This ring is the held half of a robot gear's crossed roller bearing, which takes 187 Nm of tilting without play. z = 0 is its rear face; the gear's toothed ring bolts on at z = 19.

- 36 rollers, 5 × 4.8 mm, lie crosswise in turn on a 70.5 mm circle at z = 7, up to 830 N each. The outer ring is one piece, 71 mm inside, and goes over this one before any roller is in.
- A lip seal of 70 mm runs at z = 13 to 18.
- The toothed ring has a spigot 54.98 mm across and 3 mm long, and a 55 × 1 O-ring round it.
- From the front come sixteen host M3 screws on 62 mm from 0°, and four M2.5 screws on 63 mm from 11.25°.
- A flexing barrel, 49.6 mm across with 51.7 mm teeth, passes through from the rear.

Quantity: 2,000 a year.

With both rings whole, the rollers need a way in. A 10 mm hole is cut radially through the track at 56.25°, midway between two M3 threads, to be closed by a plug. A 3 mm pin hole, 14.3 mm deep from the rear at 29.2 mm radius, crosses it and grips a pin on both sides of the plug.

The ring is 100Cr6, forged, turned and tapped. Track and seal land are induction hardened. The V is ground 0.004 mm under the rollers for preload, with a 1 mm wheel relief in its bottom.

The bore is 53 mm, so the teeth pass with 0.65 mm to spare. Outside it is 70 mm for the seal. At 19 mm wide it has room for the track behind and the threads in front: the drilled cores end at z = 10.5, just ahead of the V.

The spigot seat is 3.3 mm deep, so the toothed ring lands on its face. The O-ring lies in a 0.78 mm rebate round the seat. The finish is blackened.

The part in build123d (millimetres):

```python
"""Inner ring. Inner raceway of the output bearing; it takes the circular spline's spigot and the host's sixteen screws."""

import math
from build123d import *

SMALL_PCD, SMALL_HOLES = 62, 16
LEAD_IN = 0.5
SPOT_EDGE = 0.15
M3 = 3
M3_PITCH = 0.5
TAP_DEPTH, TAP_DRILL_DEPTH = 6, 8  # blind threads
SMALL_SCREW_AT = 5 * 180 / SMALL_HOLES
HOLD_M = 2.5
HOLD_PITCH = 0.45
HOLD_SCREWS = 4
HOLD_PCD = 63
HOLD_AT = 180 / SMALL_HOLES
SPLINE_O_RING = 55
GROOVE_DEPTH = 0.78
REBATE_W = 1.3
REBATE_D = SPLINE_O_RING + 2 * REBATE_W
SPIGOT_D, SPIGOT_H = 55, 3
INNER_W = 19
OUTER_BORE, INNER_D, INNER_BORE, INNER_AHEAD = 71, 70, 53, 2
KNEE_CHAMFER = 0.5
SPIGOT_SEAT = SPIGOT_H + 0.3
ROLLER_D = 5
ROLLER_PRELOAD = 0.004  # the track is ground so much under the rollers; each pair of rings is gauged and gets the grade that holds this
ROLLER_PCD = (OUTER_BORE + INNER_D) / 2
VEE = (ROLLER_D - ROLLER_PRELOAD) / math.sqrt(2)  # from a roller's middle to a corner of its track
RELIEF_W, RELIEF_DEPTH = 1, 0.2  # wheel run-out in the bottom of each V
OUTER_TRACK = 9  # from the outer ring's back
INNER_TRACK = OUTER_TRACK - INNER_AHEAD
PLUG_D, PLUG_AT = 10, SMALL_SCREW_AT  # filling hole, between two threads; wide enough for the wheel to grind the plug's V
PIN_D = 3
PIN_R = 29.2
PIN_DEPTH = 14.3


def half_section(*corners):
    """Half of a round piece's section, from corners (diameter, z); a third number is a chamfer, or a radius if it is negative."""
    with BuildSketch() as section:
        Polygon(*[(c[0] / 2, c[1]) for c in corners], align=None)
        for d, z, size in [c for c in corners if len(c) == 3]:
            corner = section.vertices().sort_by_distance((d / 2, z, 0))[0]
            if size > 0:
                chamfer(corner, size)
            else:
                fillet(corner, -size)
    return Plane.XZ * section.sketch


def circle_of(pcd, count, start=0, z=0):
    """Places spaced evenly on a bolt circle."""
    angles = [math.radians(start + 360 * k / count) for k in range(count)]
    return [Pos(pcd / 2 * math.cos(a), pcd / 2 * math.sin(a), z) for a in angles]


def drilled_depth(d, pitch):
    """To the point of the 140 degree drill under a blind thread."""
    return TAP_DRILL_DEPTH + (d - pitch) / 2 * math.tan(math.radians(20))


def tapped_hole(d, pitch):
    """A blind thread that goes down from z = 0, with its chamfer and the rest of its drilled core."""
    core = d - pitch
    with BuildPart() as hole:
        revolve(half_section((0, 0), (d + 2 * SPOT_EDGE, 0), (d, -SPOT_EDGE), (d, -TAP_DEPTH), (core, -TAP_DEPTH), (core, -TAP_DRILL_DEPTH), (0, -drilled_depth(d, pitch))), Axis.Z)
    return hole.part


def track(side, land_d, z):
    """Corners of a V raceway and its relief, with z rising; side is 1 in the outer ring and -1 in the inner."""
    mouth = VEE - side * (land_d - ROLLER_PCD) / 2
    neck, bottom = ROLLER_PCD + side * (2 * VEE - RELIEF_W), ROLLER_PCD + side * 2 * (VEE + RELIEF_DEPTH)
    return [(land_d, z - mouth), (neck, z - RELIEF_W / 2), (bottom, z - RELIEF_W / 2), (bottom, z + RELIEF_W / 2), (neck, z + RELIEF_W / 2), (land_d, z + mouth)]


rebate_floor, spigot_floor = INNER_W - GROOVE_DEPTH, INNER_W - SPIGOT_SEAT
with BuildPart() as ring:
    revolve(half_section(
        (INNER_BORE, 0, KNEE_CHAMFER), (INNER_D, 0, LEAD_IN), *track(-1, INNER_D, INNER_TRACK), (INNER_D, INNER_W, LEAD_IN), (REBATE_D, INNER_W),
        (REBATE_D, rebate_floor), (SPIGOT_D, rebate_floor, 0.1), (SPIGOT_D, spigot_floor), (INNER_BORE, spigot_floor)), Axis.Z)
    with Locations(circle_of(SMALL_PCD, SMALL_HOLES, 0, INNER_W)):
        add(tapped_hole(M3, M3_PITCH), mode=Mode.SUBTRACT)
    with Locations(circle_of(HOLD_PCD, HOLD_SCREWS, HOLD_AT, INNER_W)):
        add(tapped_hole(HOLD_M, HOLD_PITCH), mode=Mode.SUBTRACT)
    with BuildSketch(Plane.YZ.rotated((0, 0, PLUG_AT))):  # the rollers go in here
        with Locations((0, INNER_TRACK)):
            Circle(PLUG_D / 2)
    extrude(amount=INNER_D, mode=Mode.SUBTRACT)
    with Locations(circle_of(2 * PIN_R, 1, PLUG_AT)):
        Hole(PIN_D / 2, PIN_DEPTH)

result = ring.part
```
